The power connector box on a motor is cut off at 45°, and this piece closes the opening, which faces up and to the rear. Taking the middle of the box's foot as datum, the slope crosses a point 33.5 mm up and 4.5 mm forward. The rim is 44 mm wide with its corners cut by 9.5 mm. Two M3 threads, 6.5 mm deep, lie on the slope at that height, 36 mm apart. A 1 mm rubber gasket lies between and should end at 0.8 mm. The highest lead inside, 1.2 mm thick, runs 41.6 mm up and bends down 14 mm behind the middle, with a radius of 3.7 mm. The rearmost reaches 18.1 mm to the rear, but no higher than 27 mm. The foot's screws, with 7 mm heads at 20.5 mm both ways, must stay reachable from above. The height limit is 70 mm. It must keep out coolant jets, conduct to earth through its fixing, and come off for service. We need 2,000 a year.

A thin hollow shape with slanted faces, at 2,000 a year, suits pressure die casting in A380. The walls are 2.5 mm with 2° of draft.

The roof lies 55.5 mm above the foot and the back wall's inside 19.5 mm behind its middle, so the leads clear both. Between roof and back wall runs a flat parallel to the slope. Its inside lies 18 mm above the joint face and clears the highest lead's bend by only 0.9 mm. The rear corners are cut like the box's, which leaves about 1 mm beside the foot screws' heads.

Two lands, 0.8 mm high and 9 mm wide, stand at the screw holes. They stop the gasket's squeeze and touch the box metal to metal. The M3 heads sit in pockets on bare spot faces, 10 mm above the joint face, so the screws carry the earth too. The bosses and front corners are filled out inside to back the gasket where its band is notched or the box's corners are hollowed. Two screws leave the lower edge 36 mm from their line, so the seal there needs a jet test.

CAD program (build123d, mm):

```python
"""Box lid.

It lies on its joint face, z = 0, with the origin midway between the screws: x runs down the slope to the rear, y across, z square away from the box.
"""

import math
from build123d import *

DIE_DRAFT = 1
GASKET_FITTED = 0.8
BOND_SPOT = 0.3
CLEARANCE = {3: 3.4, 4: 4.5, 5: 5.5, 6: 6.6}  # ISO 273, medium
SMALL_THREAD = 3
BOX_W = 44
BOX_CORNER = 9.5
BOX_H = 55.5
SEAM_X, SEAM_ANGLE, SOCKET_Z = -4.5, 45, 33.5  # the seam is the box's slope: at SOCKET_Z above the foot it lies SEAM_X from the foot's middle, rearward positive
LID_CHAMFER = 9
LID_H = 20.5
LID_LAND = 1.5
LID_DRAFT = 2
LID_SCREW_Y, LID_SEAT, LID_POCKET_W, LID_BLEND = 18, 10, 7, 2
LID_WALL = 2.5
LID_SPOT_D = 6
LID_STOP_W = 9
LID_STOP_Y = 16.5
LID_BOSS_W, LID_CORNER_FILL = 16.5, 2  # inside the lid: they carry the gasket round its notches and past the box's hollowed front corners


def tan(degrees):
    return math.tan(math.radians(degrees))


def quarter_turns(points):
    """The points, and their copies turned by 90, 180 and 270 degrees."""
    turns = [list(points)]
    for _ in range(3):
        turns.append([(-y, x, *rest) for x, y, *rest in turns[-1]])
    return [p for turn in turns for p in turn]


def bend(before, corner, after, radius):
    """Where an arc of that radius leaves the line into a corner, its middle, and where it joins the line out."""
    at, into, out = Vector(corner), (Vector(before) - Vector(corner)).normalized(), (Vector(after) - Vector(corner)).normalized()
    half = math.radians(into.get_angle(out)) / 2
    return at + into * radius / math.tan(half), at + (into + out).normalized() * (radius / math.sin(half) - radius), at + out * radius / math.tan(half)


def rounded_corners(corners):
    """For each corner of a closed outline: its point, or the three points of its arc."""
    points = [c[:2] for c in corners]
    return [bend(points[k - 1], points[k], points[(k + 1) % len(points)], c[2]) if len(c) == 3 else (Vector(c),) for k, c in enumerate(corners)]


def outline(corners, plane=Plane.XY):
    """A sketch through corners (x, y) or (x, y, radius)."""
    runs = rounded_corners(corners)
    edges = [Edge.make_three_point_arc(*run) for run in runs if len(run) == 3] + [Edge.make_line(runs[k - 1][-1], run[0]) for k, run in enumerate(runs)]
    with BuildSketch(plane) as sketch:
        make_face(edges)
    return sketch.sketch


def from_above(points, z):
    return [Pos(x, y, z) for x, y in points]


SEAM = Plane((SEAM_X, 0, SOCKET_Z), x_dir=(1, 0, -tan(SEAM_ANGLE)), z_dir=(tan(SEAM_ANGLE), 0, 1))
LID_JOINT = SEAM.offset(GASKET_FITTED)
LID_HOLES = [(0, LID_SCREW_Y), (0, -LID_SCREW_Y)]


def octagon(width, corner, radius):
    w = width / 2
    return quarter_turns([(w, w - corner, radius), (w - corner, w, radius)])


def along_seam(corners, inset=0):
    """Corners in plan, as they lie on the slanted seam, drawn in by inset for the draft of the walls."""
    scale = 1 - 2 * inset / BOX_W
    return [((x * scale - SEAM_X) / math.cos(math.radians(SEAM_ANGLE)), y * scale, *rest) for x, y, *rest in corners]


def lid_rim_corners(inset=0, fill=0):
    """The lid's outline on the seam; its rear edge stops short, to leave a land. Fill cuts its two front corners further back."""
    rear, front = (along_seam(octagon(BOX_W - 2 * inset, BOX_CORNER - inset / 2 + more, 2)) for more in (0, fill))
    return [(u - LID_LAND, y, r) if u > 0 else corner for (u, y, r), corner in zip(rear, front)]


def lid_body(inset, fill=0):
    """The lid's outside, or the room that lies inset inside it, on its joint face."""
    w, r = BOX_W / 2, math.sqrt(0.5)
    faces = [((0, 0, BOX_H), (0, 0, 1)), ((w, 0, 0), (1, 0, 0))]  # roof and back, in the box's axes
    for side in (1, -1):  # roof chamfers and rear corners
        faces += [((0, side * w, BOX_H - LID_CHAMFER), (0, side * r, r)), ((w - BOX_CORNER, side * w, 0), (r, side * r, 0))]
    with BuildPart() as body:
        extrude(outline(lid_rim_corners(inset, fill)), LID_H - inset, taper=LID_DRAFT)
        for point, normal in faces:
            face = Plane(Vector(point) - Vector(normal) * inset, z_dir=normal)
            split(bisect_by=Plane(LID_JOINT.location.inverse() * face.location), keep=Keep.BOTTOM)
    return body.part


def lid_room():
    with BuildPart() as room:
        add(lid_body(LID_WALL, LID_CORNER_FILL))
        with BuildSketch(Plane.XY.offset(LID_H)):  # screw bosses
            with Locations(*[(0, y * (1 + LID_POCKET_W / 2 / LID_SCREW_Y)) for _, y in LID_HOLES]):
                SlotCenterToCenter(LID_POCKET_W, LID_BOSS_W, rotation=90)
        extrude(amount=-LID_H, taper=LID_DRAFT, mode=Mode.SUBTRACT)
    return room.part


def lid_screw_holes():
    """Cored from the joint face."""
    r, length = CLEARANCE[SMALL_THREAD] / 2, GASKET_FITTED + LID_SEAT + BOND_SPOT
    with BuildPart() as holes:
        with Locations(*from_above(LID_HOLES, -GASKET_FITTED)):
            Cone(r + length * tan(LID_DRAFT), r, length, align=(Align.CENTER, Align.CENTER, Align.MIN))
    return holes.part


def lid_stops(play=0):
    """The two lands on which the lid bears, round its screws."""
    with BuildSketch() as stops:
        with PolarLocations(LID_STOP_Y - play, 2, 90):
            Rectangle(BOX_W / 2 - LID_STOP_Y + 2 * play, LID_STOP_W + 2 * play, align=(Align.MIN, Align.CENTER))
    return stops.sketch


def lid_casting():
    """The lid as it leaves the die, with a pocket for each screw."""
    with BuildPart() as casting:
        add(lid_body(0))
        ridges = casting.edges().filter_by_position(Axis.Z, LID_H / 2, LID_H - 1).filter_by_position(Axis.Y, -LID_SCREW_Y, LID_SCREW_Y)
        fillet(ridges + casting.edges().group_by(Axis.Z)[-1], LID_BLEND)
        add(lid_room(), mode=Mode.SUBTRACT)
        extrude(lid_stops(), -GASKET_FITTED, taper=5 * DIE_DRAFT)
        with BuildSketch(Plane.XY.offset(LID_H)):
            with Locations(*[(0, y * (1 + LID_POCKET_W / 2 / LID_SCREW_Y)) for _, y in LID_HOLES]):
                SlotCenterToCenter(LID_POCKET_W, LID_POCKET_W + 1, rotation=90)
        extrude(amount=LID_SEAT + BOND_SPOT - LID_H, taper=LID_DRAFT, mode=Mode.SUBTRACT)
        add(lid_screw_holes(), mode=Mode.SUBTRACT)
    return casting.part


with BuildPart() as lid:
    add(lid_casting())
    with Locations(*from_above(LID_HOLES, LID_SEAT + BOND_SPOT)):  # bare seats for the screws' heads
        Hole(LID_SPOT_D / 2, BOND_SPOT)

result = lid.part
```
